This gear turns the input of the strain wave unit that rolls a robot's forearm.

Measure from the end face of the unit's hollow input shaft, positive toward the motor. The shaft has a 54 mm outside diameter, a 36 mm bore and six M4 threads on a 45 mm circle. The unit's fixed housing starts at −7.

The pinion's axis is 72 mm away. It has module 2, 30 teeth and a 20° pressure angle, and spans 8.5 to 18.5.

A 25 mm shaft passes through the centre. A separate gear on that shaft has a hub of 40 mm diameter that reaches in to 11.5. Its teeth, 68 mm across, start at 21.5.

Allow 6 N·m at peak and 2,917 rpm, in an oil bath. Quantity: 400 a year.

Centre distance and pinion give 2 × 72 / 2 − 30 = 42 teeth, 88 mm over the tips. At 6 N·m the tooth force is 6 / 0.042 = 143 N, so 12 mm of face is ample. It spans 6.5 to 18.5 and covers the whole pinion.

The other gear's hub decides the inside. A 56 mm bore lets the 40 mm hub in with 8 mm all round, and the teeth stop 3 mm short of that gear's teeth. A 4 mm web at the shaft's end takes six M4 screws, whose heads clear the hub by 3.5 mm.

On the other side, a recess of 54 mm, 4 mm deep, slips over the shaft and centres the wheel. It ends 3 mm before the fixed housing.

I use tempered 42CrMo4, turned and drilled, with the recess ground. The teeth are hobbed from that ground seat and nitrided.

The model, in build123d:

```python
"""Roll wheel. z = 0 is the end face of the unit's input shaft; z runs away from the motor, so the brief's places change sign here."""

from math import acos, cos, degrees, pi, radians, sin, tan
from typing import NamedTuple
from build123d import *

PITCH = {3: 0.5, 4: 0.7, 5: 0.8, 6: 1, 8: 1.25, 10: 1.5, 12: 1.75, 14: 1, 16: 2, 20: 2.5, 23: 1, 32: 1.5, 40: 1.5}  # ISO 261; M14 and all over M20 are fine
CLEARANCE = {3: 3.4, 4: 4.5, 5: 5.5, 6: 6.6, 8: 9, 10: 11, 12: 13.5, 16: 17.5}  # ISO 273
HEAD = {3: (5.5, 2.5), 4: (7, 3), 5: (8.5, 4), 6: (10, 5), 8: (13, 6), 10: (16, 8), 12: (18, 10), 16: (24, 14)}  # ISO 4762: head, key


class Bolts(NamedTuple):
    """Cap screws of class 12.9, set with threadlocker, at spots of a joint face; grip is the length that they clamp."""
    spots: tuple
    d: int
    grip: float
    length: int

    @property
    def thread(self):
        return self.length - self.grip + 1.5 * PITCH[self.d]

    @property
    def drilled(self):
        return self.thread + 2 * PITCH[self.d]

    @property
    def core(self):
        return round(self.d - PITCH[self.d], 1)

    @property
    def sink(self):
        return HEAD[self.d][0] + (1 if self.d < 8 else 2)


class Wave(NamedTuple):
    """A hollow strain wave unit with its crossed roller bearing. Its input ends tail behind its seat."""
    rating: str
    flange: int
    body: int
    depth: float
    out: int
    tail: float
    output: int
    shaft: int
    bore: int
    hub: int
    case_bolts: Bolts
    output_bolts: Bolts
    input_bolts: Bolts
    grams: tuple


class Spur(NamedTuple):
    """Involute teeth between two heights of a blank."""
    module: float
    teeth: int
    start: float
    end: float

    @property
    def tip(self):
        return self.module * (self.teeth + 2) / 2


def polar(radius, angle):
    return radius * cos(radians(angle)), radius * sin(radians(angle))


def on_circle(d, angles):
    return tuple(polar(d / 2, a) for a in angles)


def circle_of(d, count, start=0):
    return on_circle(d, [start + k * 360 / count for k in range(count)])


def stepped(*steps):
    """Points (r, z) of a run of cylinders, each given as (diameter, from, to)."""
    return [(d / 2, z) for d, start, end in steps for z in (start, end)]


def filled(contour):
    """A contour (r, z) closed to the axis."""
    return [(0, contour[0][1]), *contour, (0, contour[-1][1])]


FLIP = Rot(180, 0, 0)
EDGE = 0.5  # of turned pieces
SPIGOT = 5
BACKLASH = 0.1
ROLL_UNIT = Wave("hollow-shaft strain wave reducer with output bearing, size 32, 50 to 1, 76 N m",
                 flange=147, body=115, depth=32.5, out=25, tail=39.5, output=97, shaft=44, bore=36, hub=54,
                 case_bolts=Bolts(circle_of(132, 12), 5, 11, 20), output_bolts=Bolts(circle_of(72, 12), 5, 37, 45),
                 input_bolts=Bolts(circle_of(45, 6), 4, 4, 8), grams=(3060, 900, 400))
ROLL_WHEEL = Spur(2, 42, -18.5, -6.5)
ROLL_WHEEL_BLANK = stepped((2 * ROLL_WHEEL.tip, ROLL_WHEEL.start, ROLL_WHEEL.end), (68, ROLL_WHEEL.end, 4), (ROLL_UNIT.hub, 4, 0),
                           (ROLL_UNIT.bore, 0, -ROLL_UNIT.input_bolts.grip), (56, -ROLL_UNIT.input_bolts.grip, ROLL_WHEEL.start))


def outline(points, radius=0):
    """A polygon with rounded corners."""
    area = sum(a[0] * b[1] - a[1] * b[0] for a, b in zip(points, [*points[1:], points[0]]))
    with BuildSketch() as sketch:
        Polygon(*(points if area > 0 else points[::-1]), align=None)
        if radius:
            fillet(sketch.vertices(), radius)
    return sketch.sketch


def spun(profile):
    """A profile (r, z) revolved about z."""
    with BuildPart() as body:
        revolve(Plane.XZ * outline(profile), Axis.Z)
    return body.part


def broken(profile):
    """A turned profile, anticlockwise, with its square outside corners chamfered."""
    points = []
    for before, corner, after in zip([profile[-1], *profile], profile, [*profile[1:], profile[0]]):
        a, b = Vector(corner) - Vector(before), Vector(after) - Vector(corner)
        if corner[0] > 0 and a.normalized().cross(b.normalized()).Z > 0.99:
            size = min(EDGE, 0.3 * a.length, 0.3 * b.length)
            points += [tuple(Vector(corner) + way.normalized() * size)[:2] for way in (-a, b)]
        else:
            points.append(corner)
    return points


def turned(profile):
    return spun(broken(profile))


def cut(shape, face=Pos(), spots=((0, 0),)):
    add([face * Pos(spot) * shape for spot in spots], mode=Mode.SUBTRACT)


def cleared(face, bolts, sink=0):
    """Clearance holes over a joint face, counterbored so far over the heads' seat."""
    steps = [(CLEARANCE[bolts.d], -SPIGOT, bolts.grip)] + [(bolts.sink, bolts.grip, bolts.grip + sink)] * bool(sink)
    cut(spun(filled(stepped(*[(d, max(start, 0), end) for d, start, end in steps]))), face, bolts.spots)


def half_gap(module, teeth, radius, backlash=BACKLASH):
    """Half the angle of the gap between two involute teeth of 20 degrees, at a radius."""
    pressure = radians(20)
    there = acos(min(module * teeth / 2 * cos(pressure) / radius, 1))
    return degrees((pi / 2 + backlash / module) / teeth - (tan(pressure) - pressure) + (tan(there) - there))


def spur_teeth(gear):
    """Cuts the gaps, one of them on +x."""
    module, count = gear.module, gear.teeth
    root = gear.tip - 2.25 * module
    flank = [polar(r, half_gap(module, count, r)) for r in (root + 0.35 * module, root + 1.25 * module, gear.tip + 0.1 * module)]
    with BuildSketch() as gap:
        with BuildLine():
            for side in (1, -1):
                ThreePointArc(*[(x, side * y) for x, y in flank])
            (x0, y0), (x1, y1) = flank[0], flank[-1]
            ThreePointArc((x0, y0), (root - 0.02 * module, 0), (x0, -y0))
            Line((x1, y1), (x1, -y1))
        make_face()
    with BuildSketch(Plane.XY.offset(gear.start)) as gaps:
        with PolarLocations(0, count):
            add(gap.sketch)
    extrude(gaps.sketch, gear.end - gear.start, dir=(0, 0, 1), mode=Mode.SUBTRACT)


with BuildPart() as wheel:
    add(turned(ROLL_WHEEL_BLANK))
    spur_teeth(ROLL_WHEEL)
    cleared(FLIP, ROLL_UNIT.input_bolts)

result = wheel.part
```
